- Casing of a magnetic rod that dips into a plastic sleeve to collect beads. 96 in each machine, 28,800 a year.
- Inside lies a magnet, 4 mm across and 30 long. Datum: the lower end.
- A stainless steel disc 0.46 mm thick closes the lower end, flush and tight; the magnet rests on it.
- Above the magnet a solid stem enters by 5.8 mm with a 4.04 mm spigot, 6 mm long. A 0.2 mm seam for adhesive stays open under its shoulder.
- The sleeve's bore is 4.9 mm. The magnet should lie as near to it as possible.
- Worst case: one rod alone takes a stall of 300 N, endwise.
- Damp air, disinfectants; the magnet must stay dry.

A magnet's pull falls quickly with distance, so the wall should be thin, yet it must survive a crash. A drawn tube of 4.5 mm with a 0.2 mm wall puts the magnet 0.25 mm from the outside. It leaves 0.2 mm a side in the sleeve.

Its section is π x 4.3 x 0.2 = 2.7 mm². If one rod takes the whole 300 N, the tube sees at most 111 MPa, which 304 bears without yielding. The 4.1 mm bore lets the magnet and the spigot slide in.

The length follows from the stack: 0.46 + 30 + 6 - 0.2 = 36.26 mm.

At nearly 29,000 a year, a piece that is only cut to length from bought tube beats boring a blind hole in bar. The disc can be laser welded to 304, and passivating after the weld restores its resistance to disinfectants.

The part in CadQuery (millimetres):

```python
"""Rod. The origin lies on its axis, 63 mm above the lower end, at the underside of the plate that carries the finished rod."""

import cadquery as cq

ROD_D, ROD_WALL, ROD_L, ROD_TIP_T, ROD_MAGNET = 4.5, 0.2, 63, 0.46, (4, 30)
ROD_SPIGOT, ROD_SEAM = (4.04, 6), 0.2  # epoxy fills the seam between tube and stem

STEM_FOOT = ROD_TIP_T + ROD_MAGNET[1] - ROD_L
STEM_SHOULDER = STEM_FOOT + ROD_SPIGOT[1]

rod = (
    cq.Workplane("XY")
    .workplane(offset=-ROD_L)
    .circle(ROD_D / 2)
    .circle(ROD_D / 2 - ROD_WALL)
    .extrude(STEM_SHOULDER - ROD_SEAM + ROD_L)
)

result = rod
```
